Between the steel shaft and the rubber sleeve of a pool robot's floor brush sits this core, 50,000 a year. The shaft is a hexagon, 7 mm across flats; the sleeve is 175 mm long, has a relaxed bore of 19.6 mm that should be stretched by 2%, and carries four inward keys at 90°, each 2.2 mm wide and reaching in to a radius of 8.8 mm. A jammed brush brings 0.5 N m from shaft to sleeve, and everything runs in chlorinated water.

Nothing about this part changes along its length, so it is extruded in ABS and sawn to 175 mm, which needs only a die.

The outside is 20 mm across, which gives the sleeve its 2% stretch. Friction alone might let wet rubber creep, so four grooves, 1.4 mm deep and 2.4 to 2.8 wide, take its keys. At 0.5 N m each key carries 0.5 / 4 / 0.0093 = 13 N.

The bore is a hexagon of 7.4 mm, which slides on the shaft. A closer one of 7.1 would have too little play: an extruded bore of this size commonly strays by 0.2 either way, and many cores would not go on. At 7.2 the bore still has 0.2 mm of play, and even at 7.6 it still turns with the shaft, whose corners stand 8.1 apart. Four chambers between the grooves leave about 1.5 mm of wall outside and 1.4 at the hexagon's corners, which saves material and shortens the cooling. The solid spokes between them, some 5 mm thick, cool last, but they lie right under the grooves, where the load comes in.

The model, in FreeCAD:

```python
"""Brush core."""

import math

import FreeCAD as App
import Part
from FreeCAD import Vector

BRUSH_L = 175
CORE_R = 10
BRUSH_HEX = 7


def polar(r, degrees):
    return r * math.cos(math.radians(degrees)), r * math.sin(math.radians(degrees))


def hexagon(across_flats):
    return [polar(across_flats / math.sqrt(3), 60 * k) for k in range(6)]


def core_section():
    """The extrusion's outline, with a groove for each of the sleeve's four keys, and its holes."""
    rim = [polar(r, 45 + 90 * k + a) for k in range(4) for r, a in ((CORE_R - 1.4, 8), *((CORE_R, 8 + 74 * j / 10) for j in range(11)), (CORE_R - 1.4, 82))]
    chambers = [[polar(r, 90 * k + a) for r, a in ((5.7, -22), (8.3, -24), (8.5, -8), (8.5, 8), (8.3, 24), (5.7, 22), (5.7, 0))] for k in range(4)]
    return rim, [hexagon(BRUSH_HEX + 0.4), *chambers]  # an extruded bore strays by 0.2 either way


def prism(outline):
    """The outline extruded over the brush's length, centred on z = 0."""
    points = [Vector(x, y, -BRUSH_L / 2) for x, y in outline]
    return Part.Face(Part.makePolygon(points + points[:1])).extrude(Vector(0, 0, BRUSH_L))


rim, holes = core_section()
core = prism(rim).cut([prism(hole) for hole in holes])

result = core
Part.show(result)
```
